Forearm prostheses of this type can be given a second cord route in front of the elbow. Four guides, two on the forearm and two on the upper-arm cuff, lead the 1.2 mm braided polyethylene cord through the nylon wall there. Each guide sits in a through hole of 3.97 mm, in a raised round boss whose flat face is 8 mm across. The cord may turn sharply over the outer end at up to 192 N. Sleeves brush over the guides, and rain and sweat reach them. Yearly need: 600.

A cord under 192 N would saw into bare nylon, so the guide is turned from stainless steel. It is 316L: free-cutting 303 turns more easily, but its sulphur lets sweat pit it, and a pitted mouth frays the cord.

The shank is 4.02 mm across and 4.5 mm long. It is knurled and pressed into the 3.97 mm hole, so it needs no nut or glue inside the wall. A 7 mm head stays within the boss's 8 mm face and takes the pull inward: 192 N on 26 mm² is 7 MPa.

The 2.4 mm bore is twice the cord's width, so a cord is easy to thread, and it leaves 0.8 mm of steel in the shank. Its mouth has a polished round of 1.2 mm radius, which fits in the head's 1.4 mm height and ends 0.1 mm short of the outer round. A 0.5 mm countersink would be easier to cut, but it leaves two hard corners of 45° each, which would cut a cord that turns over them at 192 N. The bore's inner edge has a 0.3 mm round, so that it isn't sharp either. The head is only 1.4 mm high and its outer edge has a 1 mm round, so a sleeve slides over it.

CAD program (OpenSCAD, mm):

```openscad
// Eyelet, turned from 316L stainless steel.

$fn = 96;

EYELET_D = 4;
EYELET_BORE = 2.4;
EYELET_HEAD = 7;
EYELET_RIM = 1.4;
EYELET_L = 4.5;
// rounds: head's outer edge, bore's mouth and inner edge
EYELET_ROUND = 1;
EYELET_MOUTH = 1.2;
EYELET_INNER = 0.3;

// Points of an arc about centre c, from angle a to angle b.
function arc(c, r, a, b, steps = $fn / 4) =
    [for (i = [0 : steps]) let (t = a + (b - a) * i / steps) c + r * [cos(t), sin(t)]];

// (radius, height) of its outside, from the knurled shank's end up, then back down the bore.
module eyelet_profile() {
    shank = EYELET_D / 2 + 0.01;
    head = EYELET_HEAD / 2;
    bore = EYELET_BORE / 2;
    polygon(concat(
        arc([bore + EYELET_INNER, EYELET_INNER - EYELET_L], EYELET_INNER, 180, 270),
        [[shank - 0.3, -EYELET_L], [shank, 0.5 - EYELET_L], [shank, 0], [head, 0]],
        arc([head - EYELET_ROUND, EYELET_RIM - EYELET_ROUND], EYELET_ROUND, 0, 90),
        // polished, as the cord turns over it
        arc([bore + EYELET_MOUTH, EYELET_RIM - EYELET_MOUTH], EYELET_MOUTH, 90, 180)
    ));
}

module eyelet() {
    rotate_extrude() eyelet_profile();
}

eyelet();
```
